At its free end, the brush roller of a robot vacuum turns in a plastic bush that stands still. Design the journal between them, which also keeps the bush on the roller when the user lifts it out. Datum: the end face of the roller's plastic cap, distances outward.
- Cap: a 3.95 mm bore runs 6.5 mm inward, then widens to 5.2 mm. The journal is pressed in and must not turn or creep out.
- Bush: acetal, from 0.1 to 7.1 mm, bore 4.2 mm. A recess in its outer end is 7.6 mm wide and 1.4 mm deep.
- Nothing may stand out of the bush.
- Load and speed: 6 N across the axis at 1,300 rpm, with dust and some damp.
- Yearly quantity: 50,000.

Steel against acetal runs dry, and a headed pin is the cheapest steel part with a shoulder. It is formed from wire without cutting, then zinc plated against the damp.

The shank is 4 mm thick and 14 mm long. In the bush it has 0.2 mm of play. 6 N over 4 x 5.6 mm is 0.27 MPa, at a rubbing speed of 0.27 m/s. Bending at the cap's face is about 3 MPa, which is nothing for steel.

The head is 7 mm wide and 1.1 mm high. It lies in the bush's recess and ends 0.2 mm below its rim. Its underside stands 5.8 mm from the cap's face, which leaves the bush 0.2 mm of end play. Nothing in the cap stops the pin at that depth, and pressed further it would clamp the bush. So the punch needs a nose that reaches 0.1 mm into the recess, and a shoulder that then stops on the bush's rim while the bush lies against the cap: 1.4 - 1.1 - 0.1 = 0.2 mm.

A knurl from 7 to 13 mm under the head bites into the cap, and 5.3 mm of it lies in the tight bore. It measures 4.1 to 4.15 mm over its crests, so that it still passes through the bush. The part that runs in the bush stays smooth. The tip has a 0.5 mm chamfer to start it in the bore.

The model, in OpenSCAD:

```openscad
// Roller stem. Knurled in the bearing cap; it turns in the bush, which its head keeps on. Fitted, z = 0 lies 5.8 mm outside the cap's end face, and z runs inward.

$fn = 96;

STEM_D = 4;

ROLLER_STEM_L = 14;

// A headed pin; z runs from under the head to the tip.
module stem(length) {
    rotate_extrude()
        polygon([
            [0, -1.1], [3.2, -1.1], [3.5, -0.8], [3.5, 0],
            [STEM_D / 2, 0], [STEM_D / 2, length - 0.5],
            [STEM_D / 2 - 0.5, length], [0, length]
        ]);
}

stem(ROLLER_STEM_L);
```
